Laboratory exhaust leaves an etcher's hood through this spigot, which stands on a flat steel roof plate round an opening of 197 mm and is welded to it. From the roof's upper face as datum, a flexible duct of 200 mm bore comes down over it and needs 20 mm of plain length for its clamp, while a pressure-sensing tube of 6 mm outside diameter enters radially at a height of 30 mm, 135 degrees anticlockwise from the hood's right-hand side as seen from above. It carries only the duct's end and a slight suction, in air with traces of acid gas, and 20 are needed a year.

The duct fixes the outside at 200 mm and the roof's opening fixes the bore at 197, so the wall is 1.5 mm and the air meets no step.

A strip of DC01 is laser-cut, rolled and seam welded. At 20 a year this needs no tool, as a spun or drawn spigot would. The zinc plating comes after the collar is welded to the roof and the tube to the collar, so that it also covers the seam and both joints, and no weld burns zinc.

The height follows from the sensing tube. Its hole ends 33 mm above the roof, and a collar 60 mm high leaves 27 mm above it for the duct's clamp. The duct can't slide lower than the tube, so a shorter collar would soon lose its grip.

The hole is 6.1 mm, which lets the 6 mm tube slip in before it is welded.

CAD program (OpenSCAD, mm):

```openscad
// Duct collar.

$fn = 360;

HOOD_T = 1.5;
COLLAR_D = 200;
COLLAR_H = 60;
DUCT_TAP_D = 6;
eps = 0.01;

module boss(d, z0, z1) {
    translate([0, 0, z0])
        cylinder(d = d, h = z1 - z0);
}

module sleeve(outer, bore, length) {
    difference() {
        boss(outer, 0, length);
        boss(bore, -eps, length + eps);
    }
}

module duct_tap_seat() {
    radial(135, COLLAR_H / 2, COLLAR_D / 2 - 2 * HOOD_T)
        children();
}

// Points the children's z axis outward at the given angle, height and radius.
module radial(angle, z, r = 0) {
    rotate([0, 0, angle])
        translate([r, 0, z])
            rotate([0, 90, 0])
                children();
}

module collar() {
    difference() {
        sleeve(COLLAR_D, COLLAR_D - 2 * HOOD_T, COLLAR_H);
        duct_tap_seat()
            boss(DUCT_TAP_D + 0.1, 0, COLLAR_D);
    }
}

collar();
```
